The engine hood of our slope mower has three cooling vents on each side. Each needs a screen that stops stalks and chips over 5 mm but leaves at least half the area open to air.

The hood is 2 mm mild steel, curved front to back to an inside radius of 728 mm and straight across. The screens go underneath. Four vents are 102 mm long across the hood and 40 mm wide. The other two, a mirrored pair, are also 40 mm wide, but their inner end is slanted: its corners lie 33 and 57 mm from the vent's centre before they are rounded to 8 mm radius, and the outer end 51 mm. Vents follow each other at 58 mm along the curve. Beyond the slanted end another screen begins 66 mm from the vent's centre.

One pattern for all six would be welcome: 2,400 a year. Loads are only twigs and a hand.

One rectangle covers both vent shapes, and being symmetrical it serves left and right: 117 × 49 mm, set 1 mm toward the hood's middle. It laps the 40 mm width by 4.5 mm on each edge. At the longest slanted corner 2.5 mm of lap would remain even if it were sharp; rounded, it ends 51 mm from the vent's centre and keeps 8.6 mm. Neighbouring screens stay 9 mm apart along the curve.

It is 1 mm S235 with square holes standing on their corners, at a pitch of 7 mm across the corners. Each hole is 3.75 mm square with 1.2 mm webs, so (3.75 / 4.95)² = 57% is open. The holes lie in straight rows, so the laser can pierce them row by row.

The piece stays flat. Over 49 mm the hood's curve departs from it by only 24.5² / (2 × 728) = 0.4 mm. It rests on its front and rear edges, is tacked there, and is coated with the hood.

The model, in CadQuery:

```python
"""Side mesh."""

import math
import cadquery as cq

MESH_T, MESH_PITCH, MESH_WEB, MESH_LAP = 1, 7, 1.2, 4.5

SIDE_MESH = (40, 108, 5)  # opening: width, height, corner radius
width, height, radius = SIDE_MESH

reach = MESH_PITCH / 2
tip = reach - MESH_WEB / math.sqrt(2)
centres = [(i * reach, j * reach) for i in range(-5, 6) for j in range(-15, 16) if (i + j) % 2 == 0]

holes = cq.Workplane("XY").pushPoints(centres).polygon(4, 2 * tip).extrude(-MESH_T)

result = (
    cq.Workplane("XY")
    .rect(width + 2 * MESH_LAP, height + 2 * MESH_LAP)
    .extrude(-MESH_T)
    .edges("|Z")
    .fillet(radius + MESH_LAP)
    .cut(holes)
)
```
